- Turns the shaft whose claws reach under a row of cartons in a robot's clamp.
- Shaft: 16 mm, stainless. The lever is fixed to it for good, at an angle set in a jig.
- An air cylinder works the lever 47 mm from the shaft's centre and swings it through 120°.
- The cylinder's clevis has a slot 10.6 mm wide and a 10 mm pin. A lined bush, 12 mm outside and 10 mm long, goes between pin and lever.
- Force at 6 bar: up to 480 N pushing and 410 N pulling, several times a minute.
- Close to food cartons: no paint that could flake.
- 800 a year.

The clevis slot and the bush both suit a lever 10 mm thick, which leaves 0.3 mm free on either side. At that thickness the stress is low: 480 N on 47 mm makes 23 N m, under 20 MPa across the shaft's hole.

Stainless steel 304 needs no paint and welds to the stainless shaft. The hole there is 16.3 mm, so the lever slides along and can be turned to its angle in the jig before it is welded.

The outline is laser-cut, about 30 mm wide round the shaft and tapering to 25 mm at the pin, with round ends that turn freely in the clevis. Only the bush's 12 mm hole is reamed, because the bush is pressed in and a laser-cut hole would not hold it evenly.

The part in CadQuery (millimetres):

```python
"""Claw lever."""

import cadquery as cq

CLAW_SHAFT_D = 16
CLAW_T = 10
LEVER_REACH = 47
LEVER_BUSH = 12

corners = [(-16, -16), (LEVER_REACH + 12, -12), (LEVER_REACH + 12, 12), (-16, 16)]

result = (
    cq.Workplane("XY")
    .polyline(corners)
    .close()
    .extrude(CLAW_T)
    .edges("|Z and <X")
    .fillet(14)
    .edges("|Z and >X")
    .fillet(11)
    .faces(">Z")
    .workplane(origin=(0, 0, 0))
    .hole(CLAW_SHAFT_D + 0.3)
    .faces(">Z")
    .workplane(origin=(LEVER_REACH, 0, 0))
    .hole(LEVER_BUSH)
)
```
